Under a small robot car's 1.6 mm deck, this part carries one gearbox with its wheel. Measured from the deck's underside, the axle lies 14 mm down and 20.6 mm to one side of the part's vertical centreline; the deck has two 3.2 mm holes 8 mm apart, evenly about that line, and the gearbox offers a flat upright face with two M3 through-holes on the line, 17.5 mm apart and centred at axle height. Pushing a wheel on puts 120 N on the axle, square to that face, nothing may hang more than 28 mm below the deck, and 40,000 are needed a year for dry indoor use.

Two sets of M3 screws cross here at right angles, so a solid block suits better than a folded bracket. It is aluminium 6063-T6, sawn from extruded flat bar, faced, drilled and tapped on the mill, then tumbled.

The size is 26 x 14 x 5 mm. Two 3.2 mm holes pass through its thickness, 5.25 and 22.75 mm below the deck. Two M3 threads enter the top end, 6 mm deep in 8 mm drillings. At 8 mm apart they pass the upper cross hole with 0.9 mm of metal between, and in 5 mm of thickness they keep 1 mm of wall on each side.

The push on the axle bends the block with 120 N x 14 mm = 1.7 N m, about 30 MPa at the threaded end. It also twists it with 120 N x 20.6 mm = 2.5 N m, which the two deck screws take as a pair of about 310 N. The top edges have a 0.3 mm chamfer.

CAD program (build123d, mm):

```python
"""Motor block. z = 0 is the end that bears on the board."""

from build123d import *

MOUNT_PITCH = 17.5
MOUNT_HOLE_D = 3.2
BLOCK_H, BLOCK_W, BLOCK_T, BLOCK_CHAMFER = 26, 14, 5, 0.3
AXLE_DROP = 14  # from the board down to the axle: an M3 nut or pan head fits between board and gearbox
DECK_SCREW_PITCH = 8
THREAD_D = 3
THREAD_L, TAP_DRILL_D, TAP_DRILL_L = 6, 2.5, 8


def grid(xs, ys):
    return [(x, y) for x in xs for y in ys]


PITCH = 2.54


def row(count, pitch=PITCH):
    return [(k - (count - 1) / 2) * pitch for k in range(count)]


DOWN = (Align.CENTER, Align.CENTER, Align.MAX)

with BuildPart() as block:
    Box(BLOCK_W, BLOCK_T, BLOCK_H, align=DOWN)
    chamfer(block.edges().group_by(Axis.Z)[-1], BLOCK_CHAMFER)
    with Locations(*grid(row(2, DECK_SCREW_PITCH), [0])):
        Hole(THREAD_D / 2, THREAD_L)
        Hole(TAP_DRILL_D / 2, TAP_DRILL_L)
    with BuildSketch(Plane.XZ):
        with Locations(*grid([0], [z - AXLE_DROP for z in row(2, MOUNT_PITCH)])):
            Circle(MOUNT_HOLE_D / 2)
    extrude(amount=BLOCK_T, both=True, mode=Mode.SUBTRACT)

result = block.part
```
